- Holds the end of a cable conduit, Ø32, on the moving wrist of a robot.
- Datum: midpoint between two M8 threads, one 40 mm above the other, in a flat upright face.
- Conduit clamp: a P-clamp with one M8 screw, standing upright on a level seat 47 mm above the datum and 33 mm out from the face; a nut goes underneath. The conduit's middle lies 63 mm out from the face.
- Conduit swings with every wrist movement; allow 100 N in any direction.
- Hose water and dust.
- 400 per year.

The clamp needs a level seat above an upright face, which one folded plate gives. I cut it by laser from S235, 4.76 mm thick, and fold it on a 5 mm radius.

The base, about 36 x 73 mm, has two Ø9 holes 40 mm apart. Its top edge folds out into a shelf 33 mm wide, with a Ø9 hole 33 mm from the face. At the fold, 100 N on the conduit, 63 mm from the face, gives 6.3 Nm on a section of 33 x 4.76 mm, or about 51 MPa. The plate is thus far from its limit. The shelf is open below, so a spanner reaches the nut.

A second flange is folded out from one side edge, deepest beside the shelf. The corner between the two folds is cut away, so each bends without tearing the other. The free corners are rounded, and the piece is powder-coated.

The model, in CadQuery:

```python
"""Wrist bracket. The origin is the datum, on the upright face; y points up, and z out from the face."""

import cadquery as cq

CLEARANCE = {3: 3.4, 5: 5.5, 6: 6.6, 8: 9, 10: 11, 12: 13.5, 16: 17.5, 24: 26}

WRIST_BRACKET_SCREWS = [(0, y) for y in (-20, 20)]
PLATE, PLATE_BEND = 4.76, 5
fold = PLATE_BEND + PLATE

plate = (
    cq.Workplane("XY")
    .polyline([(-18, -36), (18, -36), (18, 37), (-15, 37), (-18, 34)])
    .close()
    .extrude(PLATE)
    .edges("|Z and >X and <Y")
    .fillet(6)
    .faces(">Z")
    .workplane(origin=(0, 0, 0))
    .pushPoints(WRIST_BRACKET_SCREWS)
    .hole(CLEARANCE[8])
)

side_bend = (
    cq.Workplane("YZ", origin=(-18, -36, 0))
    .rect(70, PLATE, centered=False)
    .revolve(90, (0, fold), (1, fold))
)
side_flange = (
    cq.Workplane("YZ", origin=(-18 - fold, -36, fold))
    .polyline([(0, 0), (70, 0), (70, 69), (44, 69), (0, 18)])
    .close()
    .extrude(PLATE)
    .edges("|X and (not <Z)")
    .fillet(4)
)

top_bend = (
    cq.Workplane("XZ", origin=(-15, 37, 0))
    .rect(33, PLATE, centered=False)
    .revolve(90, (0, fold), (1, fold))
)
top_flange = (
    cq.Workplane("XZ", origin=(-15, 37 + fold, fold))
    .rect(33, 43, centered=False)
    .extrude(PLATE)
    .edges("|Y and >Z")
    .fillet(6)
    .faces(">Y")
    .workplane(origin=(-15 + 16, 37 + fold, fold + 23))
    .hole(CLEARANCE[8])
)

result = plate.union(side_bend).union(side_flange).union(top_bend).union(top_flange)
```
